- This part is the front wall of a flat duct that leads air from a sprayer's fan down to its lower nozzles. All positions are from the fan's axis.
- Above: the fan's round wall, 510 mm across and 3 mm thick. The two should form one smooth surface.
- In front: two steel straps, with M6 screws at ±165 mm, 220 mm below the axis, and at ±80 mm, 685 mm below.
- Behind: a cover on 32 mm posts at those same screws. Its folded sides end about 144 mm from the centre line at 768 mm below the axis, and 225 mm at 165 mm below.
- Nozzle pipes: each is held by an M5 screw from the front, at (±162.5, -542.7). Nobody can hold a nut inside the duct.
- The deck begins 773 mm below the axis.
- Light air load, spray mist. 30 a year.

I make the sheet as thick as the fan's wall, 3 mm, so that both lie on one plane and the air meets no step. It is flat aluminium 5052, laser-cut and powder coated.

The outline follows the cover: 290 mm wide at the bottom, 452 mm at the top, and 603 mm high. So the sheet reaches as far out as the cover's folded sides, and the air leaves between the two edges. At the top a 511 mm circle is cut out, which fits round the fan's wall with a gap of 0.5 mm. The bottom edge stays 5 mm above the deck.

Four 6.6 mm holes let the cover's own screws pass from strap to post. They clamp the sheet between them, and it needs no fixings of its own.

The pipes' M5 screws can't have loose nuts, so two clinch nuts are pressed in from the duct's side. They sit about 13 mm from the sloping edges.

The model, in CadQuery:

```python
"""Duct back."""

from math import cos, radians, sin
import cadquery as cq

BOTH = (-1, 1)
CLEAR = {3: 3.4, 4: 4.5, 5: 5.5, 6: 6.6, 8: 9, 10: 11}  # clearance holes; a tapped hole has its thread's size
CLINCH = {3: 4.2, 4: 5.4, 5: 6.4, 6: 8.7}  # holes for self-clinching nuts, which give thin sheet its threads
STRAP_Z = (985, 520)
COVER_POSTS = (165, 80)
FAN_Z = 1205
BACK_D = 510
BACK_T = 3
DUCT_Z = (437, 1040)
DUCT_HALF = (145, 226)
ARCH_R = 220
ARCH_END = 94
BRACKET_ALONG = 530
BRACKET_SCREW = 20


def mirrored(half):
    """Corners of a symmetric outline from those of its right half."""
    return [*half, *[(-x, y) for x, y in reversed(half) if x]]


def holes(d, points):
    """Cutters for holes through the sheet."""
    return cq.Workplane("XY").pushPoints(points).circle(d / 2).extrude(BACK_T)


def from_top(r, angle):
    return cq.Vector(r * sin(radians(angle)), r * cos(radians(angle)))


def on_leg(along, out=0.0):
    """A point beside the right leg of the nozzle arch, along from where the leg starts."""
    return from_top(ARCH_R + out, ARCH_END) + from_top(along, ARCH_END + 90)


BRACKET_POINT = on_leg(BRACKET_ALONG, -BRACKET_SCREW)
BRACKET_HOLES = [(s * BRACKET_POINT.x, BRACKET_POINT.y) for s in BOTH]
COVER_HOLES = [(s * x, z - FAN_Z) for x, z in zip(COVER_POSTS, STRAP_Z) for s in BOTH]
DUCT_CORNERS = [(x, z - FAN_Z) for x, z in zip(DUCT_HALF, DUCT_Z)]


result = (
    cq.Workplane("XY")
    .polyline(mirrored(DUCT_CORNERS))
    .close()
    .extrude(BACK_T)
    .edges("|Z")
    .fillet(4)
    .cut(holes(BACK_D + 1, [(0, 0)]))
    .cut(holes(CLEAR[6], COVER_HOLES))
    .cut(holes(CLINCH[5], BRACKET_HOLES))
)
```
